- Bone of a robot fingertip: takes torque from a gear at the last joint and stiffens a soft cap.
- Datum: joint axis, at the middle of the gear pair; x right, y back, z toward the tip.
- Gear hub: 6.5 mm round with two flats 5.2 mm across, filling x = -5.6 to -8.4. Its M1.6 set screw sits at x = -7 and must be reached from the root end.
- Soft cap: 23 mm wide, centred on x = -1; z = 8.5 to 48.5; y = -10 to 5.5.
- A second gear, 10.7 mm across, turns about the y axis behind the joint.
- The tip bends forward 110°. The link has a cross bar with its front at y = -4.5, from 5.8 to 11 mm below the axis, and it must not be touched.
- Load: 10 N on the pad, 42 mm from the axis.
- 20 a year.

The gear's hub sits on the left, so the core has a single arm there and a flat blade that spreads across the cap. It is milled from 6061-T6: blade from front and back, then arm and gear seat from the left.

The arm is 2.8 mm thick, the length of the hub, and its seat has the hub's two flats, so torque doesn't depend on the set screw. At 110° the link's bar would run into a plain arm. A notch in the arm's front lets it in with about 0.9 mm to spare. The neck left there is about 5.7 x 2.8 mm, and 10 N at 35 mm bends it to 23 MPa.

The blade is 3 mm thick and starts at 7 mm, clear of the second gear. It ends 2.5 mm under the cap's tip, so the pad is backed almost to its end. Four 3.5 mm holes let the cap key through it.

CAD program (OpenSCAD, mm):

```openscad
// Fingertip core.

$fn = 96;
eps = 0.01;

WHEEL_HUB_D = 6.5;
HUB_FLATS = 5.2;
// arm that carries the driven gear: its two faces, left of x = 0, and its end radius round the joint axis
ARM_IN = 5.6;
ARM_OUT = 8.4;
ARM_R = 5;
CHEEK_L = 9;
CHEEK_R = 7;
LOCK_AT = (ARM_IN + ARM_OUT) / 2;       // set screw through arm and gear hub
FLANK_R = 1.05;
CAP_X = (CHEEK_R - CHEEK_L) / 2;        // caps are centred on the links
CAP_BASE = 8.5;
CAP_TIP = 48.5;
// the blade backs the pad up to the tip
CORE_Y = [-1, 2];
CORE_FOOT = 7;
CORE_TOP = CAP_TIP - 2.5;
CORE_RIGHT = 5.6;
CORE_BEVEL = [1, 2];                    // off the right end of the blade's foot
// silicone keys through the core
KEY_HOLE_D = 3.5;
KEY_HOLES = [16, 23.5, 31, 38.5];
LOCK_D = 1.8;                           // clearance for the M1.6 set screw

function unit(v) = v / norm(v);
function xy(c) = [c[0], c[1]];

// Points of an arc of radius r in the corner p between its neighbours.
function corner_arc(before, p, after, r) =
    let (
        a = unit(before - p),
        b = unit(after - p),
        half = acos(a * b) / 2,
        centre = p + unit(a + b) * r / sin(half),
        first = p + a * r / tan(half) - centre,
        start = atan2(first[1], first[0]),
        sweep = sign(cross(b, a)) * (180 - 2 * half),
        steps = ceil($fn * abs(sweep) / 360)
    )
    [for (i = [0 : steps])
        centre + r * [cos(start + sweep * i / steps), sin(start + sweep * i / steps)]];

// Closed outline through [u, v] or [u, v, corner radius].
module profile(corners) {
    n = len(corners);
    polygon([for (k = [0 : n - 1])
        each len(corners[k]) < 3
            ? [corners[k]]
            : corner_arc(xy(corners[(k + n - 1) % n]), xy(corners[k]),
                         xy(corners[(k + 1) % n]), corners[k][2])]);
}

// Seat of a driven gear's hub: round, with two flats.
module hub_section() {
    offset(r = FLANK_R) offset(delta = -FLANK_R)
        intersection() {
            circle(d = WHEEL_HUB_D);
            square([2 * WHEEL_HUB_D, HUB_FLATS], center = true);
        }
}

// Through the arm that carries the driven gear.
module hub_seat() {
    translate([-ARM_OUT - eps, 0, 0])
        rotate([0, 90, 0])
            linear_extrude(ARM_OUT - ARM_IN + 2 * eps)
                hub_section();
}

// arm; its notch lets the link's upper bar in at full bend
module arm() {
    translate([-ARM_OUT, 0, 0])
        rotate([90, 0, 90])
            linear_extrude(ARM_OUT - ARM_IN)
                union() {
                    hull() {
                        circle(r = ARM_R);
                        polygon([[0, 0], [CORE_Y[1], CAP_BASE], [CORE_Y[0], CAP_BASE]]);
                    }
                    profile([[-2.9, 3], [0, 3], [CORE_Y[1], CAP_BASE], [CORE_Y[1], 20],
                             [CORE_Y[0], 20], [-ARM_R, 13, 1], [-ARM_R, 7.4, 0.5],
                             [-2.9, 7.4, 1.1]]);
                }
}

module blade() {
    translate([0, CORE_Y[1], 0])
        rotate([90, 0, 0])
            linear_extrude(CORE_Y[1] - CORE_Y[0])
                profile([[-ARM_OUT, ARM_R], [-ARM_IN, ARM_R], [-ARM_IN, CORE_FOOT, 1.1],
                         [CORE_RIGHT - CORE_BEVEL[0], CORE_FOOT],
                         [CORE_RIGHT, CORE_FOOT + CORE_BEVEL[1]],
                         [CORE_RIGHT, CORE_TOP, 6.8], [-ARM_OUT, CORE_TOP, 6.8]]);
}

module holes() {
    translate([-LOCK_AT, 0, -ARM_R - eps])
        cylinder(d = LOCK_D, h = ARM_R - 2 + eps);
    for (z = KEY_HOLES)
        translate([CAP_X, CORE_Y[1] + eps, z])
            rotate([90, 0, 0])
                cylinder(d = KEY_HOLE_D, h = CORE_Y[1] - CORE_Y[0] + 2 * eps);
}

difference() {
    union() {
        arm();
        blade();
    }
    hub_seat();
    holes();
}
```
